The tail flukes of a flying dolphin are a flat sheet of 1 mm foam with four thin carbon ribs on top. One carbon boom drives them up and down. Your part joins boom, ribs and foam.

Datum: the middle of the foam's front edge, on its upper face; x aft, z up.

- Boom: square tube of 4 mm, flats parallel to the span. Its rear end is at x 29.6, its axis there at z 6.1. From there it rises forward at 8° to the foam.
- Front ribs: 1.4 mm square, flat on the foam. They start at x 12, 4 mm each side of the middle, and run outward at 89° to the centre line.
- Rear ribs: the same section, from x 40, 4 mm each side, at 77°.

A stalled drive puts a bending moment of 0.22 N·m into the joint, in both directions. It hangs far behind the balance point, so spare every gram. Yearly need: 30.

Foam cannot take a point load, so the moment should pass from the boom into the ribs, and only from there into the foam.

- The boom has a socket 24 mm deep. With the bearing forces about 16 mm apart, 220 N·mm becomes 14 N at each end, which a glued nylon wall of 0.9 to 1.2 mm carries.
- The socket is 4.3 mm square inside. In height, the play for glue lies all on one side, so the boom beds on the socket's floor and the flukes come out parallel to the hinge.
- Each rib has a channel 30 mm long, open toward the foam, which holds it down on the sheet.
- A plate 0.9 mm thick, 48 × 48 mm and cut in at the sides, is glued to the foam between the channels.
- The socket stands clear of the plate, because the boom ends 6.1 mm above the foam. One web along the middle and one across, each 1.1 mm, tie them together.

All these directions in one small piece suit sintered PA12, used as it comes.

The model, in FreeCAD:

```python
"""Fluke root. A plate with a channel over the inner end of each rib, and the square socket for the boom.
The boom is glued in on the bench, bedded on the socket's floor, which is parallel to the span.
The origin lies 82 ahead of the foam's front edge and 0.5 below its upper face; x runs aft, z up."""

import math
import FreeCAD as App
import Part
from FreeCAD import Vector

LEFT, RIGHT = -1, 1
WALL = 0.9
FOAM = 1
GLUE_PLAY = 0.3
TAIL_X, TAIL_Z, BEAT_X = 2655, 264, 40
TAIL = App.Placement(Vector(TAIL_X, 0, TAIL_Z), App.Rotation())
WEB = 1.1
BOOM_FROM = 12
BOOM_DROP = 16
BOOM_LONG = 145
BOOM_GRIP = 24
BOOM_SIDE = 4
BOOM_WALL = 1.2
FLUKE_X, FLUKE_Z, FLUKE_DROOP = 2735, 233, 8
FLUKE = App.Placement(Vector(FLUKE_X, 0, FLUKE_Z), App.Rotation(Vector(0, 1, 0), FLUKE_DROOP))
FLUKE_ROOT = 82
RIBS, RIB, RIB_GRIP = {"front": ((94, 4), 89, 255), "rear": ((122, 4), 77, 350)}, 1.4, 30  # start, angle from u, length; square, glued flat on top


def block(x0, x1, y0, y1, z0, z1):
    return Part.makeBox(x1 - x0, y1 - y0, z1 - z0, Vector(x0, y0, z0))


def bar(side, z0, z1):
    return block(-side / 2, side / 2, -side / 2, side / 2, z0, z1)


def prism(points, direction):
    return Part.Face(Part.makePolygon(points + points[:1])).extrude(direction)


def moved(shape, place):
    return shape.transformed(place.toMatrix())


def along_spar(start, angle, lift=0.0):
    x_dir = Vector(0, 0, 1)
    z_dir = Vector(math.cos(math.radians(angle)), math.sin(math.radians(angle)), 0)
    return App.Placement(Vector(*start, lift), App.Rotation(x_dir, z_dir.cross(x_dir), z_dir, "ZXY"))


def square_socket(side, deep):
    mouth = []
    for flare in (0, 0.3):
        h, z = side / 2 + flare, deep - 0.3 + flare
        mouth.append(Part.makePolygon([Vector(-h, -h, z), Vector(h, -h, z), Vector(h, h, z), Vector(-h, h, z), Vector(-h, -h, z)]))
    return [bar(side, 0, deep), Part.makeLoft(mouth, True)]


BEAT_HINGE = App.Placement(Vector(BEAT_X, 0, 0), App.Rotation(Vector(1, 0, 0), 90))  # y is up
BOOM = App.Placement(Vector(BOOM_FROM, 0, 0), App.Rotation(Vector(0, 0, 1), -BOOM_DROP) * App.Rotation(Vector(0, 1, 0), 90))  # the boom's front end, measured from the hinge it swings on; z runs aft along the boom, y up


def rib_place(name, side):
    (u, v), angle, _ = RIBS[name]
    return along_spar((u, side * v), side * angle, (FOAM + RIB) / 2)


BOOM_ON_FLUKE = FLUKE.inverse() * TAIL * BEAT_HINGE * BOOM

socket = BOOM_ON_FLUKE * App.Placement(Vector(0, 0, BOOM_LONG), App.Rotation(Vector(0, 1, 0), 180))
ribs = [rib_place(name, side) for name in RIBS for side in (LEFT, RIGHT)]
mouth, end = socket.multVec(Vector(0, 0, BOOM_GRIP)), socket.Base

half = [(FLUKE_ROOT + 2, 24), (FLUKE_ROOT + 16, 24), (FLUKE_ROOT + 32, 12), (FLUKE_ROOT + 48, 24), (FLUKE_ROOT + 50, 12)]
outline = [(u, -v) for u, v in half] + half[::-1]
plate = prism([Vector(u, v, FOAM / 2) for u, v in outline], Vector(0, 0, WALL))

profile = [(FLUKE_ROOT + 3, FOAM / 2), (FLUKE_ROOT + 48, FOAM / 2), (end.x, end.z), (mouth.x + 1, mouth.z)]
long_web = prism([Vector(x, -WEB / 2, z) for x, z in profile], Vector(0, WEB, 0))

profile = [(-22, FOAM / 2), (22, FOAM / 2), (22, FOAM / 2 + WALL), (3, mouth.z), (-3, mouth.z), (-22, FOAM / 2 + WALL)]
cross_web = prism([Vector(FLUKE_ROOT + 7, y, z) for y, z in profile], Vector(WEB, 0, 0))

part = plate.fuse(long_web).removeSplitter()
part = part.fuse(cross_web).removeSplitter()
part = part.fuse([moved(block(-RIB / 2, RIB / 2 + WALL, -RIB / 2 - 1, RIB / 2 + 1, -4, RIB_GRIP), place) for place in ribs]).removeSplitter()
part = part.fuse(moved(bar(BOOM_SIDE + 2 * BOOM_WALL, -BOOM_WALL, BOOM_GRIP), socket)).removeSplitter()
part = part.cut([moved(block(-RIB / 2, RIB / 2, -RIB / 2 - 0.1, RIB / 2 + 0.1, 0, RIB_GRIP), place) for place in ribs]).removeSplitter()
bedded = socket * App.Placement(Vector(0, GLUE_PLAY / 2, 0), App.Rotation())
part = part.cut([moved(cut, bedded) for cut in square_socket(BOOM_SIDE + GLUE_PLAY, BOOM_GRIP)]).removeSplitter()

result = part
Part.show(result)
```
